In a servo's gear train this pinion takes 0.6 N m at stall from a brass wheel fixed to it and drives the output gear, 28 teeth of module 0.6 with shift -0.22, at 11.5 mm centres. From the pinion's lower end, the output gear's face runs from 0.1 to 5.1 mm and the 3 mm thick wheel from 5.4 to 8.4 mm; the wheel's hole can be cut to suit. A bronze bush of 3.015 mm outside and 8.4 mm length is pressed in and turns on a fixed pin, greased, at about 175 rpm. The shop cannot harden or grind after cutting, and makes 50,000 a year.

Ten teeth carry the whole stall load here, so the pinion is 42CrMo4. The bar is bought heat-treated, then turned, reamed and hobbed, because nothing can be hardened later.

A profile shift of +0.4 all but removes the undercut of a 10-tooth pinion. It also raises the root circle to 4.98 mm, which leaves 1.0 mm of steel round the 3 mm bore; without the shift it would be 0.75 mm. The tips are 7.6 mm across, and 5.4 mm of teeth cover the mating face at both ends.

The same teeth run on for 3 mm, turned down to 6.6 mm. This stub is pressed into a matching hole in the wheel and passes the torque through its flanks. The 0.5 mm step at the tips seats the wheel.

The model, in CadQuery:

```python
"""Third pinion, drawn upside down: its lower end in the servo is at z = 5.4, the step at z = 0, and the wheel's stub runs to z = -3."""

import math
import cadquery as cq

LAST_MESH = (0.6, 10, 28, 0.4, -0.22)
PRESSURE_ANGLE, THINNING, TOOTH_CHAMFER = 20, 0.03, 0.1  # 0.06 of backlash lets the centres close by 0.08
THIRD_PINION_D = 7.6
THIRD_STUB_D = 6.6
THIRD_FACE = 3
THIRD_PINION_L = 5.4
BUSH_SEAT_D = 3


def half_section(*points):
    """A turned piece's outline as (diameter, z), to be revolved about z."""
    return cq.Workplane("XZ").polyline([(d / 2, z) for d, z in points]).close()


def tooth_flank(module, count, shift, tip_d, thinning=THINNING, steps=2):
    """The root radius, and one involute flank from the root fillet to the tip as (radius, degrees from the tooth's middle)."""
    a = math.radians(PRESSURE_ANGLE)
    pitch = module * count / 2
    base, root = pitch * math.cos(a), pitch - module * (1.25 - shift)
    at_base = (module * (math.pi / 2 + 2 * shift * math.tan(a)) - thinning) / (2 * pitch) + math.tan(a) - a
    low = max(root + 0.45 * module, base)
    radii = [low + (tip_d / 2 - low) * k / steps for k in range(steps + 1)]
    return root, [(r, math.degrees(at_base - math.tan(math.acos(base / r)) + math.acos(base / r))) for r in radii]


def polar(r, degrees):
    return r * math.cos(math.radians(degrees)), r * math.sin(math.radians(degrees))


def teeth(z, module, count, shift, tip_d, thinning=THINNING):
    """A toothed outline at height z, with a tooth on +x."""
    (root, flank), step = tooth_flank(module, count, shift, tip_d, thinning), 360 / count
    outline = cq.Workplane("XY", origin=(0, 0, z)).moveTo(*polar(flank[0][0], -flank[0][1]))
    for middle in (k * step for k in range(count)):
        rising, falling = ([polar(r, middle + side * half) for r, half in flank] for side in (-1, 1))
        outline = (
            outline.threePointArc(rising[1], rising[2])
            .threePointArc(polar(tip_d / 2, middle), falling[2])
            .threePointArc(falling[1], falling[0])
            .threePointArc(polar(root, middle + step / 2), polar(flank[0][0], middle + step - flank[0][1]))
        )
    return outline.close()


def pinion_of(mesh):
    return mesh[0], mesh[1], mesh[3]


mesh = LAST_MESH
tip_d = THIRD_PINION_D
face = THIRD_PINION_L
bore = BUSH_SEAT_D
stub_d = THIRD_STUB_D
stub_l = THIRD_FACE

c = TOOTH_CHAMFER
foot = [(stub_d - 2 * c, -stub_l), (stub_d, c - stub_l), (stub_d, 0), (tip_d, 0)]
blank = half_section(
    (bore, c - stub_l), (bore + 2 * c, -stub_l), *foot,
    (tip_d, face - c), (tip_d - 2 * c, face), (bore + 2 * c, face), (bore, face - c),
).revolve(360, (0, 0, 0), (0, 1, 0))

result = blank.intersect(teeth(-stub_l, *pinion_of(mesh), tip_d + 0.02).extrude(stub_l + face))
```
